The front of a toy quadcopter's body needs a cap that continues the top shell's surface and holds down a light strip. Measured with x aft and z up from the floor, the shell's front edge at z 46.5 runs from (−56.6, 0) by (−56, ±17.5) to (−41.5, ±27.3) and straight out; the strip's top lies at z 43.2 and ends at x −47.6 on both sides, as does the chin under it, a wall that the deck raises to z 40.9; behind these ends the cap must reach down to the deck's rim at z 34.9. Screws of 1.7 mm come up through seats at (−53.3, ±22, 36.5), an LED board 28 wide stands inside at x −57.4 up to z 43.9, and the cap will strike walls and furniture; 100,000 a year.

An ABS moulding gives this cap the same surface as the shell behind it. The wall is about 1.2 mm, and a gap of 0.15 mm along the seam absorbs the tolerance of two separate mouldings.

The whole front is cut away below z 43.2. The edge of that window lies on the strip and traps it, so the strip needs no fastening of its own. Behind the strip's ends, two short cheeks run down to the rim and close the sides.

Two bosses, 3.6 mm across at their ends, hang down to the seats at z 36.5. Their cored holes are 1.42 mm wide and 8 mm deep, so the screws cut their own thread and none shows from above. With holes only 6 mm deep, each boss would be solid for 3.4 mm up to the outer face, against a wall of 1.2 mm, and would leave a sink mark there; 8 mm leaves 1.4 mm of roof, close to the wall's own thickness. The roof stays clear of the LED board. The core forms the inside, the window and the seam together, so the mould opens straight.

The model, in CadQuery:

```python
"""Nose cap."""

import math
import cadquery as cq

WALL = 1.2
RIB_DRAFT = 0.6
SHUT_OFF = 3.0
SEAM = 0.15
SHELL_PILOT = 1.42
SHELL_BOSS = 3.6
SEAT_DEPTH = 1.6
DECK_Z = 33.7
RIM_Z = 34.9
EDGE_Z = 47.5
SKY_Z = 50
SKIN_RIM = [(-65, 0, 130), (-62.8, 22.6, 13), (-52.5, 30.8, 18), (-10.2, 30.8, 1.8), (0.3, 20.7, 0), (56, 20.7, 0)]
SKIN_EDGE = [(-62.6, 0, 130), (-60.4, 20.2, 11), (-51.7, 27.9, 16), (-11.8, 28.7, 1.8), (-2, 19.1, 0), (56, 14.5, 0)]
CROWN = [(-68, 42.8), (-62, 44.8), (-55, 46.4), (-41, 48.2), (-15, 49), (12, 48.9), (35, 48.1), (60, 46.6)]  # x, z along the middle
CROWN_R, EDGE_R = 300, 1.1
NOSE_SEAM = [(-56.6, 0, 150), (-56, 17.5, 4), (-41.5, 27.3, 0), (-41.5, 40, 0), (90, 40, 0)]
STRIP_END = (-47.6, 29.1, 0)
STRIP_Z = (40.9, 42, 43.2)
NOSE_SCREWS = (-53.3, 22)
NOSE_PILOT = 8  # cored past the screw's tip, so that only 1.4 of roof is left to sink
SEAT_TOP = DECK_Z + SEAT_DEPTH + WALL


def tan(angle):
    return math.tan(math.radians(angle))


def pair(point):
    """A place on the right side and its twin on the left."""
    return [(point[0], point[1]), (point[0], -point[1])]


def both(half):
    """The whole outline from its right half."""
    return [*half, *[(x, -y, r) for x, y, r in half if y][::-1]]


def blend(low, high, share):
    return [tuple(a + (b - a) * share for a, b in zip(p, q)) for p, q in zip(low, high)]


def contour(corners, z=0, inset=0):
    """The lines and arcs round corners (x, y, radius) at height z, drawn in by inset."""
    points = [cq.Vector(x, y, z) for x, y, _ in corners]
    hand = math.copysign(1, sum(a.cross(b).z for a, b in zip(points, points[1:] + points[:1])))
    turns = []
    for k, p in enumerate(points):
        a = (p - points[k - 1]).normalized()
        b = (points[(k + 1) % len(points)] - p).normalized()
        bend = math.atan2(a.cross(b).z, a.dot(b))
        if abs(bend) < 1e-6:
            continue
        p = p + cq.Vector(-a.y - b.y, a.x + b.x, 0) * (hand * inset / (1 + a.dot(b)))
        radius = corners[k][2]
        radius = radius and max(radius - math.copysign(1, bend) * hand * inset, 0.3)
        run = radius * abs(math.tan(bend / 2))
        middle = p + (b - a).normalized() * (radius * (1 / math.cos(bend / 2) - 1))
        turns.append((p - a * run, middle, p + b * run, radius))
    edges = []
    for (start, middle, end, radius), after in zip(turns, turns[1:] + turns[:1]):
        if radius:
            edges.append(cq.Edge.makeThreePointArc(start, middle, end))
        edges.append(cq.Edge.makeLine(end, after[0]))
    return edges


def ruled(low, high):
    """A straight loft between contours, edge to edge; its flat and conical faces stay true planes and cones."""
    faces = [cq.Face.makeFromWires(cq.Wire.assembleEdges(level)) for level in (low, high)]
    for a, b in zip(low, high):
        along, beside = a.tangentAt(0), b.tangentAt(0)
        if a.geomType() == "LINE" and along.cross(beside).Length < 1e-7:
            corners = [a.startPoint(), a.endPoint(), b.endPoint(), b.startPoint()]
            faces.append(cq.Face.makeFromWires(cq.Wire.makePolygon(corners, close=True)))
        elif (
            a.geomType() == "CIRCLE"
            and (a.arcCenter() - b.arcCenter()).cross(cq.Vector(0, 0, 1)).Length < 1e-7
            and (along - beside).Length < 1e-7
        ):
            centre = a.arcCenter()
            section = cq.Wire.makePolygon([a.startPoint(), b.startPoint(), b.arcCenter(), centre], close=True)
            axis = along.cross(a.tangentAt(0.5)).normalized()
            angle = math.degrees(a.Length() / a.radius())
            sector = cq.Solid.revolve(section, [], angle, centre, centre + axis)
            faces.append(next(face for face in sector.Faces() if face.geomType() != "PLANE"))
        else:
            faces.append(cq.Face.makeRuledSurface(a, b))
    return cq.Workplane(obj=cq.Solid.makeSolid(cq.Shell.makeShell(faces)))


def block(corners, z0, z1, draft=0, inset=0):
    """An outline raised from z0 to z1; it narrows by the draft on the way."""
    return ruled(contour(corners, z0, inset), contour(corners, z1, inset + abs(z1 - z0) * tan(draft)))


def pegs(d, z0, z1, draft):
    """A round peg at each nose screw, d across at z0; it narrows by the draft toward z1."""
    peg = cq.Solid.makeCone(d / 2, d / 2 - (z1 - z0) * tan(draft), z1 - z0)
    return cq.Workplane("XY", origin=(0, 0, z0)).pushPoints(pair(NOSE_SCREWS)).eachpoint(lambda loc: peg.moved(loc))


def under(profile, drop=0):
    """All that lies under a side profile turned into a shallow barrel."""
    axis_z = EDGE_Z - CROWN_R
    points = [(x, z - drop) for x, z in profile]
    return (
        cq.Workplane("XZ")
        .spline(points)
        .lineTo(points[-1][0], 24)
        .lineTo(points[0][0], 24)
        .close()
        .revolve(18, (0, axis_z, 0), (1, axis_z, 0))
        .rotate((0, 0, axis_z), (1, 0, axis_z), -9)
    )


def flanks(inset=0):
    """The leaning walls of the top shell and nose cap; a room reaches past the rim."""
    def at(z):
        return contour(both(blend(SKIN_RIM, SKIN_EDGE, (z - RIM_Z) / (EDGE_Z - RIM_Z))), z, inset)

    return ruled(at(RIM_Z - (inset > 0)), at(SKY_Z))


def skin():
    """The front of the outer body, well past the nose seam."""
    front = cq.Workplane("XY").box(40, 80, 30, centered=(False, True, False)).translate((-70, 0, 30))
    body = flanks().intersect(under(CROWN)).intersect(front)
    return body.faces(">Z").edges("not >X").fillet(EDGE_R)  # the head's edge is soft


def behind_nose_seam(inset=0):
    return block(both(NOSE_SEAM), RIM_Z - 2, SKY_Z + 1, SHUT_OFF, inset - (EDGE_Z - RIM_Z + 1) * tan(SHUT_OFF))


def strip_window():
    """The notch in the nose cap that the chin and the light strip fill."""
    return (
        cq.Workplane("XZ")
        .polyline([(-75, RIM_Z - 1), (STRIP_END[0] + 0.65, RIM_Z - 1), (STRIP_END[0] + SEAM, STRIP_Z[2]), (-75, STRIP_Z[2])])
        .close()
        .extrude(40, both=True)
    )


room = (
    flanks(WALL * 1.04)
    .intersect(under(CROWN, WALL))
    .cut(pegs(SHELL_BOSS, SEAT_TOP, SKY_Z, -RIB_DRAFT))
)
cap = (
    skin()
    .cut(behind_nose_seam(-SEAM))
    .cut(strip_window())
    .cut(room)
    .union(pegs(SHELL_BOSS, SEAT_TOP, STRIP_Z[2] + 0.1, -RIB_DRAFT))
    .cut(pegs(SHELL_PILOT, SEAT_TOP, SEAT_TOP + NOSE_PILOT, RIB_DRAFT))
)

result = cap
```
